In a robot's wrist a small pinion drives a ring gear. Your part carries the pinion's two bearings and lets the fitter set the tooth play: he must be able to move the pinion at least 0.05 mm toward the ring gear or away from it, and lock it.

The wrist has a 30 mm bore, parallel to the pinion. Its centre is 46.4 mm to the side of the ring gear's axis and 0.6 mm below the pinion's axis. Zero is the face round the bore's mouth, outward positive. Two M4 threads are in this face, 20 mm above and below the bore's centre, each under a 0.5 mm shim, in a pocket 22 wide and 55 high, through which the bore runs on at its full 30 mm. The ring gear passes at 4.

The bearings, 10 × 26 × 8, sit at −27 to −19 and −4.5 to 3.5. The teeth push with up to 870 N, both ways. Greased; 3,000 a year.

Bore and pinion axis are 0.6 mm apart, so an eccentric sleeve does the setting: turning it moves the pinion sideways. Slots in two ears allow 2.5 mm each way at a 20 mm radius, or 7°, and 0.6 × sin 7° gives 0.07 mm toward the ring gear or away.

The sleeve is turned from C45 steel. Its ears and eccentric seats are cut on the mill, both seats to one axis so that the bearings line up. At 30 mm outside and 26 mm seats the wall is 1.4 mm at its thinnest; steel bears that because the wrist's bore supports it all round, except over the last 3.5 mm. Between the seats a 23 mm bore leaves shoulders for the outer rings.

The ears are 3 mm thick. On their shims they end at 3.5, half a millimetre below the ring gear. They are 50 mm long over both ends, which fits the pocket.

The model, in CadQuery:

```python
"""Pinion sleeve. z runs outward along the axis of the wrist's bore, and the face round the bore's mouth is at z = 48; x points up, y toward the ring gear."""

import cadquery as cq

LEAD = 0.5  # lead-in chamfer
TIGHT = 0.02  # play of the sleeve in the wrist's bore; the bearings' outer rings are pressed in with half as much
CLEARANCE = 4.5

SHAFT_BEARING = (10, 26, 8)
SLEEVE_D, SLEEVE_X, ECCENTRIC = 30, (21, 51.5), 0.6  # turning the sleeve in its slots moves the pinion 0.075 toward the ring gear or away
SLEEVE_EAR, SLEEVE_EAR_T, SLEEVE_SLOT = 20, 3, 5
BEARING_SHOULDER = 23

bottom, top = SLEEVE_X
ear_bottom = top - SLEEVE_EAR_T
ear_level = ear_bottom - 0.2
ear_end = SLEEVE_EAR + 5

# Sleeve with a round flange
sleeve = (
    cq.Workplane("XY", origin=(0, 0, bottom))
    .circle((SLEEVE_D - TIGHT) / 2)
    .extrude(ear_bottom - bottom)
    .faces("<Z").edges().chamfer(0.3)
)
flange = cq.Workplane("XY", origin=(0, 0, ear_bottom)).circle(53 / 2).extrude(SLEEVE_EAR_T)
sleeve = sleeve.union(flange)

# Ears
ears = (
    cq.Workplane("XY", origin=(0, 0, ear_level))
    .polyline([
        (ear_end, -7), (ear_end, 7), (14, 7), (0, 21), (-14, 7),
        (-ear_end, 7), (-ear_end, -7), (-14, -7), (0, -21), (14, -7),
    ])
    .close()
    .extrude(SLEEVE_EAR_T + 1)
)
ears = ears.edges("|Z").edges(cq.selectors.BoxSelector((-15, -8, ear_level), (15, 8, top + 1))).fillet(9)
ears = ears.edges("|Z").edges(">Y or <Y").fillet(14.8)
ears = ears.edges("|Z").edges(">X or <X").fillet(4)
around_ears = (
    cq.Workplane("XY", origin=(0, 0, ear_level))
    .circle(30)
    .extrude(SLEEVE_EAR_T + 1)
    .cut(ears)
)
sleeve = sleeve.cut(around_ears)

# Slots for the sleeve screws
slots = (
    cq.Workplane("XY", origin=(0, 0, top))
    .pushPoints([(-SLEEVE_EAR, 0), (SLEEVE_EAR, 0)])
    .slot2D(SLEEVE_SLOT + CLEARANCE, CLEARANCE, 90)
    .extrude(-SLEEVE_EAR_T)
)
sleeve = sleeve.cut(slots)

# Bearing seats and the shoulder between them
seat_r = (SHAFT_BEARING[1] - TIGHT / 2) / 2
shoulder_r = BEARING_SHOULDER / 2
bore = (
    cq.Workplane("XZ", origin=(ECCENTRIC, 0, 0))
    .polyline([
        (0, bottom - 1),
        (seat_r + LEAD, bottom - 1),
        (seat_r + LEAD, bottom),
        (seat_r, bottom + LEAD),
        (seat_r, bottom + SHAFT_BEARING[2]),
        (shoulder_r, bottom + SHAFT_BEARING[2]),
        (shoulder_r, top - SHAFT_BEARING[2]),
        (seat_r, top - SHAFT_BEARING[2]),
        (seat_r, top - LEAD),
        (seat_r + LEAD, top),
        (seat_r + LEAD, top + 1),
        (0, top + 1),
    ])
    .close()
    .revolve(360, (0, 0, 0), (0, 1, 0))
)

result = sleeve.cut(bore)
```
